A board at 230 V stands over the earthed steel floor of an audio unit. Something must keep the two apart if a lead, a solder tail or a loose strand reaches down.
- Board: 96 x 64 mm, with four M3 hexagon spacers, 5.5 mm across flats, at 86 x 54 mm, centred on the board.
- The spacers stand on this part and clamp it to the floor; their screws come from below.
- On the right, a folded steel edge lies on the floor 8.5 mm beyond the spacers' centres. The other sides are open.
- It must not feed a fire, and must stay flat for the life of the unit in air of 45 °C.
- 4,000 a year, laid in by hand.

The sheet only has to insulate, lie flat and resist flame, so it is a plain piece of flame-retardant polycarbonate film, 0.5 mm thick. It is stiff enough to drop in by hand, and adds little under the spacers.

It measures 102 x 70 mm, which is 3 mm more than the board on every side. A strand bent down at the board's edge therefore still meets film. On the right that leaves 0.5 mm to the folded steel edge.

Four 3.4 mm holes let the M3 screws through. They are smaller than the spacers, so each spacer clamps the film round its hole, and no glue is needed.

The outline has 3 mm corner radii, and each hole lies 8 mm in from two edges. A steel-rule die cuts such a shape in one stroke, with wide webs that do not tear.

The model, in OpenSCAD:

```openscad
// Insulating sheet. x = 0 is the unit's middle, y = 0 the front panel's face, z = 0 the floor's upper face.
// The board, FUSE, is given by its left, front, right and rear edges; its centre is at (151, 218).

$fn = 96;

SOFT_R = 3;
M3_CLEAR = 3.4;
FILM_T = 0.5;
FUSE = [103, 186, 199, 250];
FUSE_SPACERS = [for (x = [FUSE[0] + 5, FUSE[2] - 5], y = [FUSE[1] + 5, FUSE[3] - 5]) [x, y]];
FILM = [FUSE[0] - 3, FUSE[1] - 3, FUSE[2] + 3, FUSE[3] + 3];

module film() {
    left = FILM[0];
    front = FILM[1];
    right = FILM[2];
    rear = FILM[3];
    translate([left, front])
        offset(r = SOFT_R)
            offset(delta = -SOFT_R)
                square([right - left, rear - front]);
}

module holes() {
    for (p = FUSE_SPACERS)
        translate(p)
            circle(d = M3_CLEAR);
}

linear_extrude(height = FILM_T)
    difference() {
        film();
        holes();
    }
```
